- This piece gives a lamp's push button its click, returns the button, and closes the circuit.
- It stands on a flat circuit board: a gold ring under its edge is one contact, a gold disc at the centre the other. The current is 1.2 mA at 12 V or less.
- A polyester dot, 20 mm across and 0.05 mm thick, holds it down from above and needs a 2 mm border on the board.
- The button presses on its centre through a flat pip of 2 mm diameter, and at rest holds it 0.05 mm down. It weighs 2 g and should always be pushed back.
- Wanted: a snap at 2 to 3 N, after which the force drops but not to zero; contact after 0.25 to 0.4 mm.
- A finger may press with 10 N.
- Yearly need: 400.

One shallow metal dome can be spring, click and contact together. The dot and its border leave 16 mm; the dome takes 14 mm. Hard 301 strip is springy enough to be pushed flat repeatedly and conducts well enough for 1.2 mA.

The rise is 0.35 mm. With 0.05 mm of preload from the button, 0.30 mm of travel remains before contact. Rise and width give a crown radius of 7² / (2 × 0.35) = 70 mm. With 0.08 mm strip, a shallow-cap estimate puts the snap at about 2.5 N, to be confirmed by test.

That estimate holds only if the air under the dome can get out. The dot seals in π × 7² × 0.35 / 2 = 27 mm³ of it, and squeezing this would add a force of the same order as the snap itself, so without a vent the button would miss its 2 to 3 N. The board's designer is therefore asked for a 0.5 mm hole through the board under the dome, between the gold disc and the ring, and left open at the back. The dome itself needs no hole, since the dot would cover it. The model below shows only the dome.

The blank is cut, then crowned and trimmed in one press stroke, so that rim and crown stay concentric. The board stops the centre, so a 10 N push can't turn the dome further inside out.

The part in CadQuery (millimetres):

```python
"""Snap dome, crown up; its rim stands on the board at z = 0."""

import math

import cadquery as cq

DOME = 14
DOME_SHEET = 0.08
DOME_RISE = 0.35

# Both faces are spherical caps of the same radius, level at the crown
radius = ((DOME / 2) ** 2 + DOME_RISE**2) / (2 * DOME_RISE)
mid_x = DOME / 4
mid_z = DOME_RISE - radius + math.sqrt(radius**2 - mid_x**2)

result = (
    cq.Workplane("XZ")
    .moveTo(0, DOME_RISE)
    .threePointArc((mid_x, mid_z), (DOME / 2, 0))
    .lineTo(DOME / 2, DOME_SHEET)
    .threePointArc((mid_x, mid_z + DOME_SHEET), (0, DOME_RISE + DOME_SHEET))
    .close()
    .revolve(360, (0, 0, 0), (0, 1, 0))
)
```
